- Closes the open end of a machine's foot beam, so that water and broken glass stay out.
- The beam is a steel hollow section, 220 wide and 120 high, wall 10, outside corner radius 20. Datum: its top face and its middle.
- A levelling screw stands on the middle line, 57 mm behind the beam's end at the nearest. Its M16 nut lies 140 to 155 mm below the datum and must be reached with a spanner from the end.
- The floor is 235 mm below the datum.
- Load: none but knocks from pallets and trucks.
- The hall is damp.
- 24 a year.

The plate has to cover a 220 x 120 tube end and still let a spanner in underneath. I laser-cut it from 8 mm S235, weld it on and paint it with the beam. At 24 a year a flat blank needs no tool.

It is as wide as the tube, and its upper corners have the tube's 20 mm radius, so nothing sticks out at the top. It is 180 mm high and runs 60 mm below the tube at both sides, ending 55 mm above the floor.

Between those two sides an arch is cut out, 100 mm wide at the tube's underside and 180 mm at the bottom edge. The levelling nut lies right behind it, 20 to 35 mm below the tube, and the widening arch gives the spanner room to swing.

CAD program (build123d, mm):

```python
"""Foot end."""

from build123d import *

FOOT_W, FOOT_H, FOOT_WALL = 220, 120, 10
FOOT_END_T, FOOT_END_H = 8, 180
ARCH_TOP_W, ARCH_BOTTOM_W = 100, 180


def outline(corners, radius=0):
    with BuildSketch() as shape:
        with BuildLine():
            Polyline(*corners, close=True)
        make_face()
        if radius:
            fillet(shape.vertices(), radius)
    face = shape.face()
    return face if face.normal_at().Z > 0 else -face


with BuildPart() as part:
    with BuildSketch() as plate:
        Rectangle(FOOT_W, FOOT_END_H, align=(Align.CENTER, Align.MAX))
        fillet(plate.vertices().group_by(Axis.Y)[-1], 2 * FOOT_WALL)
        add(outline([(-ARCH_BOTTOM_W / 2, -FOOT_END_H), (ARCH_BOTTOM_W / 2, -FOOT_END_H), (ARCH_TOP_W / 2, -FOOT_H), (-ARCH_TOP_W / 2, -FOOT_H)]), mode=Mode.SUBTRACT)
    extrude(amount=FOOT_END_T / 2, both=True)

result = part.part
```
